The stem turns the lift of a mixer's lever into the slide of its valve. It rocks 25 degrees on a 4 mm pin. All heights are from the pin's axis.

- Below: a carrier with a slot 9.4 wide and 5.1 long. The stem engages it 12 below the pin and must push it 5.3, half to each side of the cartridge's axis.
- Around: a holder of glass-filled PPS, 22 across, with a 9.1 × 16 slot for the stem. Its flat top is 5 above the pin.
- A housing drops over holder and stem during assembly. Its eye narrows to 21.96 across, and the holder tapers to suit.
- Above: the lever's square socket, 9.25 wide, from 16.5 to 32 up, held by an M5 grub screw.
- A user may push or pull 100 N at the lever's tip, 90 from the pin. The stem has to stop the lift at both ends.
- Quantity: 20,000 a year.

The load is 100 N × 90 mm = 9 Nm, on a shape with a square, a round toe and stops. Die-cast zinc gives all of these at once. The part is cast on its side and parted in its middle plane; only the pin's hole is finished, reamed to 4.03.

The shank is 9 square. With a shallow groove in two faces, which keeps the casting sound, it sees 9,000 / 119 = 75 MPa.

Two wings rest on the holder's top, one at each end of the lift; the second is set 25 degrees round. They bear between 8 and 10.5 from the pin, so 9 Nm becomes about 1,000 N on 20 mm², or 50 MPa in the PPS. Everything stays within 21.6 across, to pass the eye.

The toe is a 5 mm round, set 2.66 off the axis with the lever down, so that its travel is even to both sides. The neck above it tapers to clear the slot as it rocks.

CAD program (CadQuery, mm):

```python
"""Stem, with z = 0 at the cartridge's seat, 28.5 below the pin's axis. Its two wings stop the lift on the holder's top."""

from math import radians, tan
import cadquery as cq

HOLDER_D = 22
DRAFT = 0.6
HOLDER_TOP = 33.5
PIN_Z = 28.5
PIN_HOLE = 4.03
TOE_Z = 16.5
TOE_D = 5
STEM = 9
STEM_TOP = 60.5
WING = 10.5
LIFT = 25
THROW = (PIN_Z - TOE_Z) * tan(radians(LIFT / 2))  # the carrier moves so far to each side of the axis

drilled = True

h, stop = STEM / 2, HOLDER_TOP - PIN_Z
pin = cq.Workplane("YZ", origin=(0, 0, PIN_Z))

# one half, drafted from the middle plane outwards
shank = (
    cq.Workplane("YZ")
    .polyline([(-h, PIN_Z - 1), (THROW - 1.3, TOE_Z), (THROW + 1.3, TOE_Z), (h, PIN_Z - 1), (h, STEM_TOP - 0.1), (-h, STEM_TOP - 0.1)])
    .close()
    .extrude(h, taper=DRAFT)
)
toe = cq.Workplane("YZ", origin=(0, THROW, TOE_Z)).circle(TOE_D / 2).extrude(h, taper=DRAFT)
rest_wing = (
    pin.polyline([(-WING, stop), (0, stop), (0, stop + 9), (-WING, stop + 2.5)])
    .close()
    .extrude(h, taper=DRAFT)
)
lift_wing = (
    pin.transformed(rotate=(0, 0, LIFT))
    .polyline([(0, stop), (WING, stop), (WING, stop + 2.5), (h, stop + 9)])
    .close()
    .extrude(h, taper=DRAFT)
)
stem = shank.union(toe).union(rest_wing).union(lift_wing).mirror("YZ", union=True)

stem = stem.intersect(cq.Workplane("XY").circle((HOLDER_D - 0.4) / 2).extrude(STEM_TOP))  # passes the housing's eye

# a shallow groove keeps the casting sound
groove_length = STEM_TOP - PIN_Z - 5.5
groove = (
    cq.Workplane("YZ", origin=(-h, 0, STEM_TOP - 2 - groove_length / 2))
    .placeSketch(cq.Sketch().rect(3.2, groove_length).vertices().fillet(1.5))
    .extrude(1.8, taper=3)
)
stem = stem.cut(groove).cut(groove.mirror("YZ"))

if drilled:
    stem = stem.cut(pin.circle(PIN_HOLE / 2).extrude(h, both=True))

result = stem
```
